In a robot arm's two-stage belt drive, this part holds the upright intermediate shaft in two ball bearings, 22 mm outside and 6 mm wide, with a 13 mm sleeve between them. From the shaft axis and the face of four milled pads, it is held by M5 threads at ±14 mm along the belts and ±44 mm across; the pads end 52 mm out, the next motor's plate starts 34 mm away along the belts, and another belt passes 34 mm above. The second belt pulls with 320 N at peak, 24.5 mm below the pads, and is tensioned by moving the shaft ±2 mm; a 72 mm pulley on the shaft turns 1.5 mm below the pads' face, and a 13.5 mm rotating spacer comes up from it to the lower bearing. The arm is closed and dry, and 300 are made a year.

Both bearings must share one bore to stay in line, so I mill the housing from an aluminium block and bore the 22 mm seat in one pass from above. A 2 mm lip with a 19 mm hole stops the lower bearing and clears the spacer.

Lip, bearings and sleeve add up to 2 + 6 + 13 + 6 = 27 mm, which is the height. Two M4 button screws on a 28 mm circle overlap the upper outer ring by 0.8 mm and keep the stack in.

The bearing centres are 19 mm apart, so the overhung 320 N loads the lower one with 320 × 48.5 / 19 = 817 N before belt pretension. The 36 mm boss leaves 7 mm of wall around it.

The foot is 102 × 46 × 6 mm. Its four 5.5 mm slots give the 4 mm of belt travel.

The part in CadQuery (millimetres):

```python
"""Bearing housing."""

import math
import cadquery as cq


def circle(pcd, count, start=0, centre=(0, 0)):
    """Evenly spaced places on a bolt circle."""
    turns = [math.radians(start + 360 * k / count) for k in range(count)]
    return [(centre[0] + pcd / 2 * math.cos(a), centre[1] + pcd / 2 * math.sin(a)) for a in turns]


PITCH = {3: 0.5, 4: 0.7, 5: 0.8, 6: 1, 8: 1.25, 10: 1.5, 12: 1.75}
CLEAR = {3: 3.4, 4: 4.5, 5: 5.5, 6: 6.6, 8: 9, 10: 11, 12: 13.5}
LEAD_IN = 0.5
PAD_Y = 44
PAD_STEP = 14
PLATE_L = 42
PLATE_HALF = 51
PLATE_SLIDE = 4
BEARING_OD = 22
HOUSING_D, HOUSING_H, HOUSING_T, HOUSING_LIP, KEEPER_HOLES = 36, 27, 6, 2, circle(28, 2, 90)


def tapped(body, size, depth, at, run=3):
    """Blind thread from the top face. The core hole goes further by run pitches."""
    pitch = PITCH[size]
    return (
        body.faces(">Z")
        .workplane(origin=(0, 0, 0))
        .pushPoints(at)
        .hole(size, depth)
        .pushPoints(at)
        .hole(size - pitch, depth + run * pitch)
    )


def seat(body, d, depth):
    """A bore from the top face, with its lead-in."""
    return (
        body.faces(">Z")
        .workplane(origin=(0, 0, 0))
        .hole(d, depth)
        .faces(">Z")
        .edges(cq.selectors.RadiusNthSelector(0))
        .chamfer(LEAD_IN)
    )


def make_bearing_housing():
    housing = (
        cq.Workplane("XY")
        .rect(PLATE_L + PLATE_SLIDE, 2 * PLATE_HALF)
        .extrude(HOUSING_T)
        .edges("|Z")
        .fillet(3)
    )
    housing = housing.union(
        cq.Workplane("XY", origin=(0, 0, HOUSING_T))
        .circle(HOUSING_D / 2)
        .extrude(HOUSING_H - HOUSING_T)
    )
    housing = housing.cut(
        cq.Workplane("XY")
        .rarray(2 * PAD_STEP, 2 * PAD_Y, 2, 2)
        .slot2D(PLATE_SLIDE + CLEAR[5], CLEAR[5])
        .extrude(HOUSING_T)
    )
    housing = seat(housing, BEARING_OD, HOUSING_H - HOUSING_LIP)
    housing = housing.cut(cq.Workplane("XY").circle((BEARING_OD - 3) / 2).extrude(HOUSING_LIP))
    return tapped(housing, 4, 9.5, KEEPER_HOLES)


result = make_bearing_housing()
```
